Behind the lower part of a spraying drone's tank, a beam spans the 358 mm between the webs of two side channels and carries the tank's rear load cell. From the beam's middle: the cell sits on top, held by M4 screws 18 mm to either side, and presses with up to 350 N. Two M5 screws come through each web, 10 mm above and below centre. Three fuse holders mount on the rear face, at 116 mm to the left, 10 mm above and below centre, and at 116 mm to the right, 10 mm above; each has M4 screws 18 mm either side. A 12 mm spray hose in a 19 mm grommet crosses it level at 155 mm on both sides. The channels are 58 mm high inside. Yearly need: 500.

The load is small: 350 N × 358 / 4 = 31 N m, which gives about 11 MPa in a section 20 mm wide and 32 high. Threads decide the shape instead. I extrude it in 6063-T6 with two thick bars along the rear, above and below a hollow, and 2 mm walls elsewhere.

Each bar holds a 4.2 mm port 10 mm from centre, which is tapped M5 for 12 mm at the ends. The same bars give the fuse holders' M4 screws 7.5 mm of thread from behind, and the load cell's screws bite into the upper one. The hose holes start 14.5 mm from the ends, so the end threads stop 2.5 mm short of them. After sawing, only drilling, tapping and powder coating remain.

The model, in CadQuery:

```python
"""Middle beam."""

import cadquery as cq

BOTH = (1, -1)
PITCH = {3: 0.5, 4: 0.7, 5: 0.8, 6: 1, 8: 1.25, 10: 1}  # M10 x 1 is for hose fittings
BEAM_X = 183
BEAM_T = 4
SPAN = 2 * (BEAM_X - BEAM_T)
MIDDLE_W = 20
MIDDLE_H = 32
MIDDLE_PORT = 10
FUSES, FUSE_BOLT = ((116, MIDDLE_PORT, "Fuse holder"), (-116, MIDDLE_PORT, "Fuse holder"), (116, -MIDDLE_PORT, "Controller fuse holder")), 18  # x, z and name of each, and how far its screws stand to either side
LOOM_D = 19
CELL_BOLT = 18

half = [(8, 5.5), (-3, 5.5), (-4.6, 7), (-4.6, 14), (-8, 14)]
void = half + [(y, -z) for y, z in half[::-1]]

MIDDLE_WAY = 155

# Extruded section: the large void and two round ports
part = (
    cq.Workplane("YZ")
    .rect(MIDDLE_W, MIDDLE_H)
    .polyline(void)
    .close()
    .pushPoints([(0, s * MIDDLE_PORT) for s in BOTH])
    .polygon(24, 4.2)
    .extrude(SPAN / 2, both=True)
)

# Loom holes
part = part.cut(
    cq.Workplane("XZ")
    .pushPoints([(s * MIDDLE_WAY, 0) for s in BOTH])
    .circle(LOOM_D / 2)
    .extrude(MIDDLE_W / 2 + 0.5, both=True)
)

# M5 in the ends of the ports
for s in BOTH:
    part = part.cut(
        cq.Workplane("YZ", origin=(s * SPAN / 2, 0, 0))
        .pushPoints([(0, b * MIDDLE_PORT) for b in BOTH])
        .circle(5 / 2)
        .extrude(-s * 12.5)
    )

# M4 for the fuse holders, with the core drilled on into the ports
part = (
    part.copyWorkplane(cq.Workplane("ZX", origin=(0, MIDDLE_W / 2, 0)))
    .pushPoints([(z, x + e * FUSE_BOLT) for x, z, _ in FUSES for e in BOTH])
    .cboreHole(4 - PITCH[4], 4, 7.5, depth=7.5 + 3 * PITCH[4])
)

# M4 in the top, through to the void
part = (
    part.copyWorkplane(cq.Workplane("XY", origin=(0, 0, MIDDLE_H / 2)))
    .pushPoints([(e * CELL_BOLT, 0) for e in BOTH])
    .hole(4, 11)
)

result = part
```
